- 100,000 a year, two for each toy robot.
- Each is a round printed eye on the robot's flat face, about 25 mm across, put on by a child without tape.
- Datum: the eye's centre on the face's outer surface.
- The face is 0.5 mm thick and has two slots, above and below the centre. Each is 6.1 mm wide and 3 mm high, and their outer edges are 26.4 mm apart.
- The slots should not show from the front.
- Behind the face 10 mm is free.
- No load beyond handling.

A flat disc with a tab at top and bottom is enough here: the slots hold it, and the disc and its tabs hide them. It is cut from 0.5 mm printed card on a steel-rule die, with one crease for each tab.

The disc is 25 mm across. A strip 6 mm wide runs on past it to the creases, so the tabs turn down against the outer edges of the slots, with 0.05 mm to spare. This also centres the eye.

The tabs reach 4.5 mm behind the face. Barbs widen each to 7.4 mm, against a slot of 6.1 mm, and begin 0.3 mm behind the card so that they can spring out. The tips are narrower than the slot and find their own way in. The two eyes are the same piece and fit either way up, so a child cannot mix them.

CAD program (CadQuery, mm):

```python
"""Eye mask."""

from math import sqrt
import cadquery as cq

CARD = 0.5
CREASE = 0.5
CARD_PLAY = 0.3  # behind a barbed tab
EYE_D = 25
TUCK_W = 6
TUCK_L = 5
TUCK_BARB = 0.7

EYE_TAB_Y = sqrt(EYE_D**2 - TUCK_W**2) / 2 + CREASE + CARD


def tuck():
    """A barbed tab folded down from the edge of the disc, pushed through a slot in the card that lies under z = 0."""
    neck, tip = -CARD - CARD_PLAY, -TUCK_L
    fold_y = EYE_TAB_Y - CREASE - CARD
    outer, inner = CREASE + CARD, CREASE
    mid = sqrt(0.5)
    crease = (
        cq.Workplane("YZ")
        .moveTo(fold_y, CARD)
        .threePointArc((fold_y + outer * mid, -CREASE + outer * mid), (EYE_TAB_Y, -CREASE))
        .lineTo(EYE_TAB_Y, neck)
        .lineTo(EYE_TAB_Y - CARD, neck)
        .lineTo(EYE_TAB_Y - CARD, -CREASE)
        .threePointArc((fold_y + inner * mid, -CREASE + inner * mid), (fold_y, 0))
        .close()
        .extrude(TUCK_W / 2, both=True)
    )
    barb = (
        cq.Workplane("XZ", origin=(0, EYE_TAB_Y, 0))
        .polyline([
            (-TUCK_W / 2 - TUCK_BARB, neck),
            (TUCK_W / 2 + TUCK_BARB, neck),
            (TUCK_W / 2 - 2 * TUCK_BARB, tip),
            (-TUCK_W / 2 + 2 * TUCK_BARB, tip),
        ])
        .close()
        .extrude(CARD)
    )
    return crease.union(barb)


def eye_mask_card():
    x, y = TUCK_W / 2, EYE_TAB_Y - CREASE - CARD
    disc = (
        cq.Workplane("XY")
        .moveTo(x, y)
        .threePointArc((EYE_D / 2, 0), (x, -y))
        .lineTo(-x, -y)
        .threePointArc((-EYE_D / 2, 0), (-x, y))
        .close()
        .extrude(CARD)
    )
    tab = tuck()
    return disc.union(tab).union(tab.mirror("XZ"))


result = eye_mask_card()
```
